- Sits on a 100 W servo in a robot's wrist and drives the bend gearbox by belt.
- Motor shaft: Ø8 with a flat 0.5 deep, ending 25 mm from the motor's mounting face. A mounting plate takes up the first 4 mm.
- Belt: HTD 5M, 9 wide, 400 long, its middle 19.5 mm from the mounting face.
- Driven pulley: 30 teeth, 139.7 mm away, with a flange on its outer side only. The motor must turn 5/3 as fast.
- Peak torque 0.76 N m at up to 3,100 rpm.
- The cover's inside is 28 mm from the mounting face.
- 300 a year.

Thirty teeth divided by 5/3 gives 18, so the pulley is Ø27.5 over the tips. At this centre distance the belt wraps it by about 172°, which keeps eight teeth in mesh for a peak pull of 0.76 / 0.0143 m = 53 N. That is a light load, and 6061 is quick to turn and mill. Anodising protects the grooves.

The driven pulley stops the belt on the outside, so the flange here goes on the motor side: Ø33.5 and 1.5 mm thick. The outer end is open, and the belt can be slipped on there.

The hub is Ø20 and 7 mm long, with an M4 set screw through its 6 mm wall onto the flat. The whole pulley is 19.5 mm long. It starts 1.5 mm off the mounting plate and ends flush with the shaft.

The model, in build123d:

```python
"""Bend motor pulley. z = 0 is the hub's end, 5.5 mm from the motor's mounting face; z runs away from the motor."""

from math import ceil, cos, dist, pi, radians, sin, sqrt, tan
from typing import NamedTuple
from build123d import *

STOCK = 3  # on cast faces that are machined
LEAD = 0.5  # lead-in chamfer of seats and spigots
PITCH = {3: 0.5, 4: 0.7, 5: 0.8, 6: 1, 8: 1.25, 10: 1.5, 12: 1.75}
TAP_DRILL = {3: 2.5, 4: 3.3, 5: 4.2, 6: 5, 8: 6.8, 10: 8.5, 12: 10.2}
DRILL_POINT = 118


def up(z, x=0, y=0):
    return Plane((x, y, z), (1, 0, 0), (0, 0, 1))


def rear(x, z=0, y=0):
    return Plane((x, y, z), (0, 0, 1), (1, 0, 0))


def polar(radius, angle):
    return radius * cos(radians(angle)), radius * sin(radians(angle))


def circle_of(count, d, start=0):
    return [polar(d / 2, start + k * 360 / count) for k in range(count)]


def corners(x, y):
    return [(x, y), (-x, y), (-x, -y), (x, -y)]


class Screws(NamedTuple):
    """The screws of one joint; grip is what lies between head and thread."""

    size: int
    length: int
    grip: float
    points: list
    kind: str = "Cap screw"


class Holes(NamedTuple):
    """Like holes in one face. thread: (size, depth); sink: a counterbore's (diameter, depth); pointed: it ends in the drill's point."""

    face: Plane
    points: list
    d: float
    depth: float
    through: bool = False
    thread: tuple = ()
    sink: tuple = ()
    reamed: bool = False
    pointed: bool = False

    def places(self):
        return [self.face.location * Pos(point) for point in self.points]


class Seat(NamedTuple):
    """A bore or a round spot face, from its floor up to its mouth; spare: what stays in its middle; slope: the lead-in's angle to the axis."""

    floor: Plane
    d: float
    height: float = STOCK + 2
    lead: float = 0
    spare: float = 0
    slope: float = 45


class Flat(NamedTuple):
    """A milled face or shallow pocket."""

    floor: Plane
    length: float
    width: float
    height: float = STOCK + 4
    corner: float = 0
    lead: float = 0

    def rim(self, grow=0):
        return [(*p, self.corner + grow) for p in corners(self.length / 2 + grow, self.width / 2 + grow)]


def tapped(face, screws, wall=0):
    """Threads for those screws: blind, or through a wall."""
    size, pitch = screws.size, PITCH[screws.size]
    depth = wall or ceil(screws.length - screws.grip + 2 * pitch)
    return Holes(face, screws.points, TAP_DRILL[size], wall or depth + ceil(3 * pitch), bool(wall), (size, depth))


def threaded(face, points, size, depth, through=False):
    return tapped(face, Screws(size, depth, 0, points), depth * through)


class Servo(NamedTuple):
    """An AC servo motor with its encoder, and a brake that holds so many N m; without a key its shaft has a flat."""

    watts: int
    frame: float
    corner: float
    pilot_d: float
    pilot: float
    circle: float
    screw: int
    flange: float
    stator: float
    brake: float
    encoder: float
    shaft_d: float
    shaft: float
    key: float
    end_thread: int
    plug: float
    grams: int
    holds: float

    def screws(self, length=0):
        return Screws(self.screw, length, self.flange, circle_of(4, self.circle, 45))


class Pulley(NamedTuple):
    """A timing pulley from its hub on; its one flange lies next to the hub, or at the far end."""

    teeth: int
    bore: float
    flange_at_hub: bool = True


WRIST_MOTOR = Servo(100, 40, 4, 30, 2.5, 46, 4, 6, 54, 28, 18, 8, 25, 0, 3, 9, 700, 0.32)
SET_SCREW = Screws(4, 6, 0, [(0, 0)], "Set screw")
BELT_PITCH = 5
MOTOR_TEETH = 18
GROOVE_DEPTH, GROOVE_R, GROOVE_FLARE, TOOTH_TIP_R = 2.16, 1.6, 6, 0.48  # ISO 13050 H5M
PULLEY_FACE, PULLEY_FLANGE, PULLEY_HUB = 11, 1.5, 7
BEND_DRIVER = Pulley(MOTOR_TEETH, WRIST_MOTOR.shaft_d)


def machine(cuts):
    """Takes seats, flats and holes out of the part in hand."""
    for cut in cuts.values():
        tools = []
        if isinstance(cut, Seat):
            r, h, c, inner = cut.d / 2, cut.height, cut.lead, cut.spare / 2
            mouth = [(r, h - c), (r + (c + 0.1) * tan(radians(cut.slope)), h + 0.1), (inner, h + 0.1)] if c else [(r, h), (inner, h)]
            tools.append(cut.floor.location * spun([(inner, 0), (r, 0), *mouth]))
        elif isinstance(cut, Flat):
            tools.append(cut.floor.location * Solid.extrude(shape(cut.rim()), (0, 0, cut.height)))
            if cut.lead:
                mouth = Solid.extrude(shape(cut.rim(cut.lead)), (0, 0, 2 * cut.lead))
                tools.append(cut.floor.offset(cut.height - cut.lead).location * mouth.chamfer(cut.lead, None, mouth.edges().group_by(Axis.Z)[0]))
        else:
            end = cut.depth + 0.5 * cut.through
            wide, deep = cut.thread or cut.sink or (cut.d, end)
            steps = [(wide / 2, -end)] if deep >= cut.depth else [(wide / 2, -deep), (cut.d / 2, -deep), (cut.d / 2, -end)]
            hole = spun([(0, 0.5), (wide / 2, 0.5), *steps, (0, -end - cut.pointed * cut.d / 2 / tan(radians(DRILL_POINT / 2)))])
            tools += [place * hole for place in cut.places()]
        add(tools, mode=Mode.SUBTRACT)


def chamfered(points):
    """The corners of an outline; a third number chamfers that corner."""
    out = []
    for before, here, after in zip(points[-1:] + points, points, points[1:] + points[:1]):
        size = here[2] if len(here) > 2 else 0
        for other in (before, after) if size else (after,):
            share = size / dist(here[:2], other[:2])
            out.append((here[0] + (other[0] - here[0]) * share, here[1] + (other[1] - here[1]) * share))
    return out


def shape(points):
    """A face through corners; a third number rounds that corner."""
    face = Face(Wire.make_polygon([p[:2] for p in points]))
    for x, y, radius in (p for p in points if len(p) > 2 and p[2]):
        face = face.fillet_2d(radius, [face.vertices().sort_by_distance((x, y, 0))[0]])
    return face if face.normal_at().Z > 0 else -face


def spun(points):
    """A half section (r, z) swept about z; a third number rounds that corner."""
    return Solid.revolve(Plane.XZ * shape(points), 360, Axis.Z)


def turn(profile, mode=Mode.ADD):
    """Revolves a half section (r, z) in the part in hand; a third number chamfers that corner."""
    revolve(Plane.XZ * shape(chamfered(profile)), Axis.Z, mode=mode)


PULLEY_LENGTH = PULLEY_HUB + PULLEY_FLANGE + PULLEY_FACE


def pulley_r(pulley):
    """Over the teeth; the belt's cords lie 0.57 further out."""
    return round(pulley.teeth * BELT_PITCH / (2 * pi) - 0.57, 2)


def hub_r(pulley):
    return pulley.bore / 2 + SET_SCREW.length


def teeth_z(pulley):
    return PULLEY_HUB + PULLEY_FLANGE * pulley.flange_at_hub


def pulley_profile(pulley):
    r, rim, start = pulley_r(pulley), pulley_r(pulley) + 3, teeth_z(pulley)
    if pulley.flange_at_hub:
        outside = [(rim, PULLEY_HUB), (rim, start), (r, start), (r, PULLEY_LENGTH)]
    else:
        outside = [(r, start), (r, start + PULLEY_FACE), (rim, start + PULLEY_FACE), (rim, PULLEY_LENGTH)]
    return [(pulley.bore / 2, 0, LEAD), (hub_r(pulley), 0, LEAD), (hub_r(pulley), PULLEY_HUB), *outside, (pulley.bore / 2, PULLEY_LENGTH, LEAD)]


def pulley_cuts(pulley):
    return {"set screw thread": threaded(rear(hub_r(pulley), PULLEY_HUB / 2), SET_SCREW.points, SET_SCREW.size, SET_SCREW.length, True)}


def groove_side(pulley):
    """One side of the groove on +x: the centres of its root and of the tooth's tip, both ends of the flank between them, and where the tip runs into the rim."""
    r, along, across = pulley_r(pulley), Vector(polar(1, GROOVE_FLARE)), Vector(polar(1, GROOVE_FLARE + 90))
    root = Vector(r - GROOVE_DEPTH + GROOVE_R, 0)
    beside = root + across * (GROOVE_R + TOOTH_TIP_R)
    tip = beside + along * (sqrt((r - TOOTH_TIP_R) ** 2 - beside.dot(across) ** 2) - beside.dot(along))
    return [(p.X, p.Y) for p in (root, tip, root + across * GROOVE_R, tip - across * TOOTH_TIP_R, tip.normalized() * r)]


def groove_face(pulley):
    _, _, low, high, mouth = groove_side(pulley)
    r = pulley_r(pulley)
    with BuildSketch() as groove:
        with BuildLine():
            RadiusArc((r - GROOVE_DEPTH, 0), low, GROOVE_R)
            Line(low, high)
            RadiusArc(high, mouth, -TOOTH_TIP_R)
            Polyline(mouth, (r + 1, mouth[1]), (r + 1, 0))
            mirror(about=Plane.XZ)
        make_face()
    return groove.face()


pulley = BEND_DRIVER

groove = groove_face(pulley)
with BuildPart() as wheel:
    turn(pulley_profile(pulley))
    with BuildSketch(up(teeth_z(pulley))):
        with PolarLocations(0, pulley.teeth):
            add(groove)
    extrude(amount=PULLEY_FACE, mode=Mode.SUBTRACT)
    machine(pulley_cuts(pulley))

result = wheel.part
```
